- A solid drive shaft, 12 mm in diameter and over a metre long, turns inside a tube of 17 mm bore. This part keeps the shaft from whipping.
- It sits on the shaft at 345 mm and at 690 mm from the shaft's rear end.
- The shaft turns at up to 5,083 rpm. The tube turns at up to 2,083 rpm, either way.
- No steady side load; only the shaft's own weight and imbalance.
- The shaft is pushed into the tube from one end with these parts already on it.
- The tube is greased and sealed at both ends. There is no access once it is built.
- 40 a year.

Shaft and tube are both steel and turn at different speeds, so the part between them must slide on steel with little grease. Phosphor bronze does that. A rolling bearing would have to fit in a gap of 2.5 mm a side.

The bush is 16.8 mm outside, which leaves 0.1 mm a side in the tube: room for grease, and tight enough to hold the shaft near the centre. Its bore is 12.04 mm, so it slides along the shaft to its place and leaves a thin film for retaining compound. That needs no shoulder or groove in the slender shaft.

It is 12 mm long, as long as the shaft is thick. A 1 mm chamfer on both outer edges leads it into the tube and past small steps. It is turned and bored from bar.

The part in build123d (millimetres):

```python
"""Steady bush."""

from collections import namedtuple
from build123d import *

PLAY = 0.04
Shaft = namedtuple("Shaft", "d bore flats start end rear front")  # rear, front: length of the driving flats
CORE_SHAFT = Shaft(12, 0, 10, 50, 1109, 20, 17)
STEADY_D = 16.8
STEADY_LONG = 12


def turned(profile, face=Plane.XY, mode=Mode.ADD):
    """Revolves corners (diameter, z); a third value chamfers that corner, or rounds it if negative."""
    with BuildSketch(Plane(face.origin, x_dir=face.x_dir, z_dir=-face.y_dir)) as sketch:
        Polygon(*[(d / 2, z) for d, z, *_ in profile], align=None)
        for d, z, size in (corner for corner in profile if len(corner) == 3):
            (chamfer if size > 0 else fillet)(sketch.vertices().sort_by_distance((d / 2, z, 0))[0], abs(size))
    revolve(sketch.sketch.faces(), Axis(face.origin, face.z_dir), mode=mode)


bore = CORE_SHAFT.d
outside = STEADY_D
width = STEADY_LONG

with BuildPart() as ring:
    turned([(bore + PLAY, 0), (outside, 0, 1), (outside, width, 1), (bore + PLAY, width, 0.3)])

result = ring.part
```
